A 900 g battery is strapped onto the flat top deck of a quadcopter and must neither slide nor rub on the screws. Design what lies between them.

Positions are from the frame's centre, x forward. The deck is 35 mm wide. Button heads, 5.7 mm across and 1.65 mm high, stand on it at (66.5, ±16.5), (±31.5, ±16) and (−91.5, ±15). These must stay free for a driver. A window for the battery's lead lies from x = 22.5 to 41.5, 11 mm wide on the centre line. Two strap slots lie from x = 2 to 15.5, between 4.5 and 10 mm either side of the centre line. Both must stay open.

The battery presses with 45 N in hard turns. The deck gets wet and sunlit. One per aircraft, 1,000 aircraft a year.

EPDM rubber grips the battery and stands up to sun and rain. Self-adhesive sheet needs no fixings, and one stroke of a steel-rule die cuts the whole outline with its windows.

The screw heads set the thickness. At 2 mm the pad stands 0.35 mm above them. Over its roughly 2,400 mm² of rubber, 45 N is only about 0.02 MPa, so it hardly sinks and the battery stays off the heads.

The pad runs from x = 33.5 back to −77, ahead of the tail screws. Its edge steps in beside the middle screws and clears their heads by at least 0.6 mm, so the deck can be unscrewed with the pad in place. A notch at the front follows the lead window. Two windows leave the strap slots open, with at least 0.5 mm to spare round them. A further window opens the middle of the tail end.

The model, in FreeCAD:

```python
"""Battery pad."""

import math

import FreeCAD as App
import Part
from FreeCAD import Vector

PAD_T = 2
DECK_HALF = 17.5


def mirrored_right(corners):
    return [(x, -y, r) for x, y, r in reversed(corners) if y]


def shape(corners):
    """The face inside an outline."""
    points = [Vector(x, y, 0) for x, y, _ in corners]
    arcs = []
    for i, (_, _, r) in enumerate(corners):
        corner = points[i]
        back = (points[i - 1] - corner).normalize()
        ahead = (points[(i + 1) % len(points)] - corner).normalize()
        half = back.getAngle(ahead) / 2
        inward = (back + ahead).normalize()
        setback = r / math.tan(half)
        start = corner + back * setback
        middle = corner + inward * (r / math.sin(half) - r)
        end = corner + ahead * setback
        arcs.append((start, middle, end))

    edges = []
    for i, (start, middle, end) in enumerate(arcs):
        edges.append(Part.Arc(start, middle, end).toShape())
        edges.append(Part.LineSegment(end, arcs[(i + 1) % len(arcs)][0]).toShape())
    return Part.Face(Part.Wire(edges))


def symmetric(left):
    """The face whose left half has this outline."""
    return shape(left + mirrored_right(left))


def pair(left):
    """A window left of the centre line and its twin on the right."""
    return [shape(left), shape(mirrored_right(left))]


LEAD_HALF, LEAD_REAR_X = 5.5, 22.5
PAD_EDGE = [
    (LEAD_REAR_X, LEAD_HALF, 1), (33.5, LEAD_HALF, 1), (33.5, 10, 1), (23, DECK_HALF, 2), (-12, DECK_HALF, 2), (-22, 12.5, 2),
    (-35, 12.5, 2), (-39.5, 16, 2), (-73, 14, 2), (-77, 8, 2),
]
PAD_WINDOW = [(16.5, 3, 1), (16.5, 10.5, 1), (0.5, 10.5, 1), (-2.5, 7, 1), (-13, 7, 1.5), (-13, 3, 1.5)]
PAD_TAIL_WINDOW = [
    (-49, 3, 1), (-36, 3, 1.5), (-36, 7, 1.5), (-50, 7, 1), (-53, 10, 1), (-65, 10, 1), (-67.5, 7, 1), (-71.5, 7, 1.5), (-71.5, 3, 1.5), (-62, 3, 1),
]

up = Vector(0, 0, PAD_T)
pad = symmetric(PAD_EDGE).extrude(up)
for window in [*pair(PAD_WINDOW), symmetric(PAD_TAIL_WINDOW)]:
    pad = pad.cut(window.extrude(up))

result = pad
Part.show(result)
```
